- Two of these hold up the front bar of a guard round an electronics box on a towed platform.
- Ten a year.
- Below: the flat outer face of a side rail, 31.75 mm high, in 316.
- Above: a level 31.75 mm square bar. Its underside is 137 mm over the rail's top, and it ends 31.75 mm outboard of the rail's outer face.
- The crew may pull on the bar with 500 N in any direction, shared by both posts.
- Spray and salt water; no closed pocket may hold water.

A 168.7 mm length of 31.75 × 1.6 mm square 316 tube does this, cut square at both ends. It stands against the rail's side and not on top, so it laps the rail's full 31.75 mm height. The weld must run all round the lap, up both edges and across top and bottom; it is then about as strong as a butt joint on the rail's top. The two edges alone would have only a quarter of that strength against a pull inboard or outboard.

The width matches the 31.75 mm that the upper bar reaches past the rail, so post and bar finish flush, with no end to snag a rope.

Half the pull is 250 N, acting about 153 mm above the rail: 38 N m, or some 22 MPa in the tube. A thinner tube would carry it, but would not fill the corner.

The top is closed by the bar. The bottom stays open, so the tube drains and lets hot air out during welding.

The part in OpenSCAD (millimetres):

```openscad
// Cage post. Its lower end, level with the rail's underside, lies on z = 0; POLE_Z, RAIL_Z and CAGE_Z are heights on the platform.

$fn = 96;

POLE_Z = 350;
SQ = 31.75;
SQ_R = 3;
TUBE_WALL = 1.6;
ROOT_D = 50.8;
RAIL_Z = POLE_Z + ROOT_D / 2 + SQ / 2;
CAGE_Z = 560;

module square_section(inset = 0) {
    offset(r = SQ_R - inset)
        square(SQ - 2 * SQ_R, center = true);
}

module square_tube(length) {
    linear_extrude(height = length)
        difference() {
            square_section();
            square_section(TUBE_WALL);
        }
}

CAGE_POST_L = CAGE_Z - RAIL_Z;

square_tube(CAGE_POST_L);
```
